Design the upright guide that holds a sliding post at the end of a hitch arm. The post is 40 mm square with 4 mm corner radii; stock runs up to 40.5 mm, and both sliding faces carry 0.08 mm of coating. It must pass right through, and it hangs on a 15.9 mm pin that crosses sideways through a hole 60 mm above the post's foot when the post is at its highest.

Measured from the bottom, the arm's 50.8 mm square end is welded to the back from 0 to 50.8 mm, and a 6 mm stiffening plate from there to 178 mm. At the lowest setting a plate on the post comes down to 190 mm above the pin. The post brings 260 N·m of bending, margin included. It is used outdoors, 400 a year.

The fit decides this piece. The largest post with its coat measures 40.66 mm, so I broach the bore to 41.3 mm; coated, it is 41.14 mm and leaves about 0.5 mm. Broaching also removes the tube's inner seam bead, which would catch the post. The bore's corner radius is 3.25 mm, inside the post's 4 mm, so the corners don't bind.

It is 50.8 mm square mild steel S235 tube, which matches the arm's width and leaves a 4.75 mm wall. At 203 mm long it rises past the stiffening plate and stops 141 mm above the pin, well under the 190 mm limit. The pin hole sits 62 mm up, so the highest post still fills 201 mm of the bore, and 260 N·m becomes about 1.3 kN at each end.

The hole is 17 mm with chamfered mouths. Both ends stay open, so water drains.

The model, in CadQuery:

```python
"""Sleeve."""

import cadquery as cq

HITCH_HOLE, HITCH_CSK = 17, 20
SLEEVE_W = 50.8
SLEEVE_H = 203
SLEEVE_R = 8
SLEEVE_BORE = 41.3  # broached to 1-5/8 in: no seam bead is left, and the largest stock post slides
HITCH_Z = 62  # the sleeve's cross hole
width = SLEEVE_W
wall = (SLEEVE_W - SLEEVE_BORE) / 2
radius = SLEEVE_R
length = SLEEVE_H
holes_at = [HITCH_Z]

bore = (
    cq.Workplane("XY")
    .rect(width - 2 * wall, width - 2 * wall)
    .extrude(length)
    .edges("|Z")
    .fillet(radius - wall)
)
tube = (
    cq.Workplane("XY")
    .rect(width, width)
    .extrude(length)
    .edges("|Z")
    .fillet(radius)
    .cut(bore)
)
for side in (">Y", "<Y"):
    tube = (
        tube.faces(side)
        .workplane(origin=(0, 0, 0))
        .pushPoints([(0, z) for z in holes_at])
        .cskHole(HITCH_HOLE, HITCH_CSK, 90, depth=width / 2)
    )

result = tube
```
